We need 800 chain wheels a year for robot joints in which two equal wheels, 27 or 24 pitches apart, share a 25H chain of 78 or 72 links (6.35 mm pitch, 3.3 mm rollers, 3.2 mm between inner plates, plates 5.8 mm high). From the chain's middle plane, the 29.96 mm shaft has a shoulder at +4.5 mm and a flat 14.2 mm from its axis; on the other side the case lid lies at -5.5 mm, and a 3.5 mm thick clamp nut must fit before it without touching. The wheel runs in oil at up to 4,040 rpm with 2.1 N m, inside a case of 29.5 mm radius, and must come off by hand for service.

The chain settles the tooth count: 78 links less two spans of 27, or 72 less two of 24, leaves 24 teeth for two half wraps. That gives a pitch radius of 24.3 mm and a tip diameter of 51.8 mm, which clears the case by 3.6 mm. Teeth 2.8 mm wide run between plates 3.2 mm apart.

The hub is 41 mm across, so the link plates pass 0.9 mm outside it. It reaches 4.5 mm to the shaft's shoulder but only 1.6 mm the other way, which leaves 3.9 mm for the 3.5 mm nut.

A 30 mm bore with a flat carries the torque and slides on with 0.04 mm of play, so no puller is needed. I turn the blank from C45, then mill bore, flat and teeth in one setting so that the teeth run true to the bore. The teeth are hardened against roller wear at this speed, and the wheel is blackened.

The part in FreeCAD (millimetres):

```python
"""Arm sprocket. Slides onto a flat, dry, and is clamped by the nut."""

import math
import FreeCAD as App
import Part
from FreeCAD import Vector

SLIP = 0.04
LEAD = 0.5


def polar(r, degrees):
    return r * math.cos(math.radians(degrees)), r * math.sin(math.radians(degrees))


CHAIN_PITCH = 6.35
TOOTH_W = 2.8
LARGE_TEETH = 24
ROLLER_SEAT = 1.7
FLANK = 25
TOOTH_H = 1.6
SPROCKET_HUB = (41, -1.6, 4.5)
SPROCKET_BORE = 30
SPROCKET_FLAT = 14.2


def turned(*profile):
    """Revolves corners (radius, z) or (radius, z, chamfer) about the Z axis."""
    points = []
    for k, corner in enumerate(profile):
        here = Vector(corner[0], 0, corner[1])
        if len(corner) > 2:
            for p in (profile[k - 1], profile[(k + 1) % len(profile)]):
                points.append(here + (Vector(p[0], 0, p[1]) - here).normalize() * corner[2])
        else:
            points.append(here)
    face = Part.Face(Part.makePolygon(points + points[:1]))
    return face.revolve(Vector(0, 0, 0), Vector(0, 0, 1), 360)


def pitch_r(teeth):
    return CHAIN_PITCH / 2 / math.sin(math.pi / teeth)


def tooth_gaps(teeth, z0, z1):
    """The roller seats, with straight flanks that run out past the tips."""
    r = pitch_r(teeth)
    u, v = polar(ROLLER_SEAT, 90 + FLANK)
    du, dv = polar(4, FLANK)
    upper, lower = Vector(r + u, v, z0), Vector(r + u, -v, z0)
    upper_end, lower_end = upper + Vector(du, dv, 0), lower + Vector(du, -dv, 0)
    wire = Part.Wire([
        Part.Arc(upper, Vector(r - ROLLER_SEAT, 0, z0), lower).toShape(),
        Part.LineSegment(lower, lower_end).toShape(),
        Part.LineSegment(lower_end, upper_end).toShape(),
        Part.LineSegment(upper_end, upper).toShape(),
    ])
    gap = Part.Face(wire).extrude(Vector(0, 0, z1 - z0))
    return [gap.rotated(Vector(0, 0, 0), Vector(0, 0, 1), 360 * k / teeth) for k in range(teeth)]


def toothed_rim(teeth, hub_d, z):
    tip = pitch_r(teeth) + TOOTH_H
    return [(hub_d / 2, z - TOOTH_W / 2), (tip, z - TOOTH_W / 2, LEAD), (tip, z + TOOTH_W / 2, LEAD), (hub_d / 2, z + TOOTH_W / 2)]


def sprocket_bore(z0, z1):
    r = SPROCKET_BORE / 2
    bore = Part.makeCylinder(r, z1 - z0, Vector(0, 0, z0))
    beyond_flat = Part.makeBox(r, 4 * r, z1 - z0 + 2, Vector(SPROCKET_FLAT + SLIP / 2, -2 * r, z0 - 1))
    return bore.cut(beyond_flat)


d, low, high = SPROCKET_HUB
sprocket = turned((0, low), (d / 2, low), *toothed_rim(LARGE_TEETH, d, 0), (d / 2, high, LEAD), (0, high))
sprocket = sprocket.cut(sprocket_bore(low - 1, high + 1))
sprocket = sprocket.cut(tooth_gaps(LARGE_TEETH, low, high))

result = sprocket
Part.show(result)
```
